In a shock absorber's hollow rod, a steel needle meters the slow oil flow; this part is the seat that it closes against. The needle is 5 mm in diameter in a 6 mm bore, with a 60° point that ends 1.2 mm across. Measured down from the rod's upper end, the bore is tapped M7 × 1 for 11.5 mm, and the closed needle should seat at 8 mm, though stacked length errors may shift that by 1 mm either way. With the shock bottomed, a conical roof stands 10 mm above the rod's end on the axis and 4 mm above it at 10 mm radius. The seat sees hot oil and up to 75 bar; 400 a year are needed.

The seat's height has to be set at assembly, because the needle's closed position varies by 1 mm. So the jet is a screw: it is turned down until it meets the closed needle, then held by threadlocker. Its head nominally stands 1.5 mm clear of the rod's end, which leaves room to go further down.

I turn it from 9 mm hexagon brass bar, which cuts cleanly and gives the spanner flats for nothing. The 3 mm bore has 7.1 mm² of area, less than the 8.6 mm² around the needle, so the jet does the metering. Its lower edge is left sharp as the seat.

The shank is 9.5 mm long with a 2 mm relief under the head, so about 7 mm of thread holds. At 75 bar, the load on it is only 290 N. The head is 4 mm high with a chamfered top, and passes under the roof.

The model, in OpenSCAD:

```openscad
// Jet, from the underside of its head, which nominally stands 1.5 mm above the rod's end. Z points up, away from the needle.

$fn = 96;

JET_THREAD = [7, 1];
ORIFICE = 3;
JET_AF = 9;
JET_HEAD = 4;
JET_L = 9.5;

eps = 0.01;

// Diameter of the relief behind a male thread.
function root(thread) = round(10 * (thread[0] - 1.4 * thread[1])) / 10;

// Hexagon head with its corners turned off at the top
module turned() {
    r = JET_AF / 2 + 1;
    rotate_extrude()
        polygon([[0, 0], [r, 0], [r, JET_HEAD - 1], [r - 1, JET_HEAD], [0, JET_HEAD]]);
}

module head() {
    intersection() {
        cylinder(d = JET_AF / cos(30), h = JET_HEAD, $fn = 6);
        turned();
    }
}

// Thread, with the relief between it and the head
module relief() {
    translate([0, 0, -2 - eps])
        cylinder(d = root(JET_THREAD), h = 2 + 2 * eps);
}

module thread() {
    r = JET_THREAD[0] / 2;
    chamfer = 0.7;
    rotate_extrude()
        polygon([
            [0, -JET_L],
            [r - chamfer, -JET_L],
            [r, -JET_L + chamfer],
            [r, -2],
            [0, -2]
        ]);
}

module jet() {
    difference() {
        union() {
            head();
            relief();
            thread();
        }
        translate([0, 0, -JET_L - eps])
            cylinder(d = ORIFICE, h = JET_L + JET_HEAD + 2 * eps);
    }
}

jet();
```
